In a robot's wheel module two flat plates are tied together by four of these parts.
- Plates: 10 mm aluminium, with a 6.6 mm hole at each end of the part, reached from outside.
- Three guide sleeves between the plates have shoulders 46 mm apart. The plates must be drawn tight onto those shoulders.
- A motor carrier slides past when its belt is tightened; its side passes 8.5 mm from the part's axis.
- Tilting of the wheel puts up to 520 N lengthways on one part, in both directions, with vibration.
- Quantity: 160 a year.

This is a tie and a spacer in one, needed 160 times a year, so it should be a plain turned bar with a thread in each end.

Its length is the sleeves' 46 mm, faced square. The program draws just that, but a post that comes out longer than the sleeves would hold the plates off their shoulders. The posts must therefore be faced 0.02 to 0.05 mm shorter than the shortest sleeve of their module. The screws close this gap by bending the plates a little, and so pull them down on sleeves and posts together.

The motor carrier allows a radius of 8.5 mm; I take a diameter of 14 mm, which leaves 1.5 mm. Round an M6 thread that still gives a 4 mm wall. The weakest section is 126 mm², and 520 N on it is about 4 MPa, so aluminium is ample and saves weight.

Each thread is 13 mm deep. An M6 × 20 screw through a 10 mm plate uses 10 mm of it and cannot bottom. The two holes leave about 14 mm of solid metal between them. Both ends have a 0.5 mm chamfer.

CAD program (build123d, mm):

```python
"""Plate post."""

import math
from build123d import *

LEAD_IN = 0.5  # chamfer at both ends
PITCH = {3: 0.5, 4: 0.7, 5: 0.8, 6: 1, 8: 1.25, 10: 1.5}  # ISO 261 coarse threads
SPACER_D = 14
SPACER_L = 46
FLIP = Rot(180, 0, 0)


def half_section(points):
    """A sketch of (radius, z) points, to revolve about Z."""
    with BuildSketch(Plane.XZ) as section:
        Polygon(*points, align=None)
    return section.sketch


def chamfered(points):
    """An outline whose corners (radius, z, chamfer) are cut off."""
    outline = []
    for before, (r, z, *cut), after in zip([points[-1], *points], points, [*points[1:], points[0]]):
        corner = Vector(r, z)
        ends = [corner + (Vector(p[:2]) - corner).normalized() * cut[0] for p in (before, after)] if cut else [corner]
        outline += [(end.X, end.Y) for end in ends]
    return outline


def turned(points):
    with BuildPart() as part:
        revolve(half_section(chamfered(points)), Axis.Z)
    return part.part


def ring(bore, outside, low, top, edge=0):
    """The outline of a plain ring, for turned()."""
    corners = [(bore / 2, low), (outside / 2, low), (outside / 2, top), (bore / 2, top)]
    return [(r, z, edge) if edge and r else (r, z) for r, z in corners]


def tapped(d, deep):
    """The room of a blind thread below z = 0, with the tap drill's further depth, to cut away."""
    core, drilled = (d - PITCH[d]) / 2, deep + 2 * PITCH[d]
    return turned([(0, 0), (d / 2, 0), (d / 2, -deep), (core, -deep), (core, -drilled), (0, -drilled - core / math.tan(math.radians(70)))])


SPACER_PROFILE = ring(0, SPACER_D, 0, SPACER_L, LEAD_IN)
SPACER_THREAD = (6, 13)

with BuildPart() as post:
    add(turned(SPACER_PROFILE))
    with Locations(FLIP, Pos(0, 0, SPACER_L)):
        add(tapped(*SPACER_THREAD), mode=Mode.SUBTRACT)

result = post.part
```
